Oil line on a grapple cylinder, from the holding valve to the port at the cylinder's closed end. If this line fails, the load drops.

- Both ends enter compression fittings for 12 mm pipe, with sockets 14 mm deep.
- The two sockets face each other with parallel axes. Their bottoms are 103 mm apart along the axes, and the axes are offset by 28.4 mm.
- Valve and cylinder are bolted together and do not move against each other. The valve is pushed onto the pipe along its axis during assembly.
- Pressure up to 250 bar; flow 42 l/min in, 56 l/min out.
- Outdoors, among wet bark and grit.
- 150 a year.

Nothing moves between the two ends, so a rigid pipe is safer than a hose, and hose ferrules would leave hardly any length to bend.

The fittings fix the outside at 12 mm. With a 1.5 mm wall the hoop stress is 25 × 9 / (2 × 1.5) = 75 MPa, low for S235 hydraulic tube. The 9 mm bore carries 42 l/min at 11 m/s and the return at nearly 15. That is fast, but the pipe is only about 110 mm long.

Two equal and opposite bends of 40 degrees make the offset and leave the ends parallel, so the valve can slide on straight. The bend radius is 30 mm, 2.5 times the diameter. A 22.4 mm straight lies between the bends. Each end has 23.6 mm of straight pipe: 14 mm for the socket and 9.6 mm outside it, so the bend stays clear of the sealing zone.

The tube is bent cold and zinc plated against the wet.

CAD program (OpenSCAD, mm):

```openscad
// Base pipe. From the elbow at the cylinder's closed end along +x to the holding valve, with a set toward +y.

$fn = 96;
eps = 0.01;

// G3/8 and 12L
GRIP_PIPE = 12;
GRIP_STRAIGHT = 28;
GRIP_ELBOW_H = 26;
GRIP_ELBOW_L = 28;
PIPE_WALL = 1.5;
PIPE_SOCKET = 14;
PIPE_BEND = 40;
PIPE_R = 30;
BASE_PORT = 62;                    // the closed end's port; lengths along the cylinder count from the middle of the mounting eye at that end
PORT_BLOCK_SIDES = [-19, 13];
PORT_BLOCK_AXIS = 62;
VALVE_FROM = 193;
PIPE_PORT_X = 44;
HOSE_PLANES = [61, 87];
PIPE_ENDS = [[PORT_BLOCK_AXIS, PORT_BLOCK_SIDES[1] + GRIP_ELBOW_H], [PIPE_PORT_X, HOSE_PLANES[0]]];
PIPE_FROM = BASE_PORT + GRIP_ELBOW_L - PIPE_SOCKET;
PIPE_TO = VALVE_FROM - GRIP_STRAIGHT + PIPE_SOCKET;
PIPE_LENGTH = PIPE_TO - PIPE_FROM;
PIPE_SET = norm(PIPE_ENDS[1] - PIPE_ENDS[0]);
PIPE_SLANT = (PIPE_SET - 2 * PIPE_R * (1 - cos(PIPE_BEND))) / sin(PIPE_BEND);
PIPE_STRAIGHT = (PIPE_LENGTH - PIPE_SLANT * cos(PIPE_BEND)) / 2 - PIPE_R * sin(PIPE_BEND);
BEND_STEPS = 20;

// Points of the centre line as [x, y, heading]; the second bend is the first one turned half round
function path(extra) =
    let (bend = [for (i = [0 : BEND_STEPS])
            let (a = PIPE_BEND * i / BEND_STEPS)
            [PIPE_STRAIGHT + PIPE_R * sin(a), PIPE_R * (1 - cos(a)), a]])
    concat(
        [[-extra, 0, 0]],
        bend,
        [for (i = [BEND_STEPS : -1 : 0])
            [PIPE_LENGTH - bend[i][0], PIPE_SET - bend[i][1], bend[i][2]]],
        [[PIPE_LENGTH + extra, PIPE_SET, 0]]
    );

// Round bar of radius r along the centre line, longer by extra at each end
module bent_rod(r, extra = 0) {
    stations = path(extra);
    n = $fn;
    last = len(stations) - 1;
    points = [for (s = stations, j = [0 : n - 1])
        let (t = 360 * j / n)
        [s[0] - r * cos(t) * sin(s[2]), s[1] + r * cos(t) * cos(s[2]), r * sin(t)]];
    sides = [for (i = [0 : last - 1], j = [0 : n - 1], half = [0, 1])
        let (k = (j + 1) % n)
        half == 0
            ? [i * n + k, i * n + j, (i + 1) * n + j]
            : [i * n + k, (i + 1) * n + j, (i + 1) * n + k]];
    caps = [
        [for (j = [0 : n - 1]) j],
        [for (j = [n - 1 : -1 : 0]) last * n + j]
    ];
    polyhedron(points = points, faces = concat(sides, caps), convexity = 6);
}

difference() {
    bent_rod(GRIP_PIPE / 2);
    bent_rod(GRIP_PIPE / 2 - PIPE_WALL, eps);
}
```
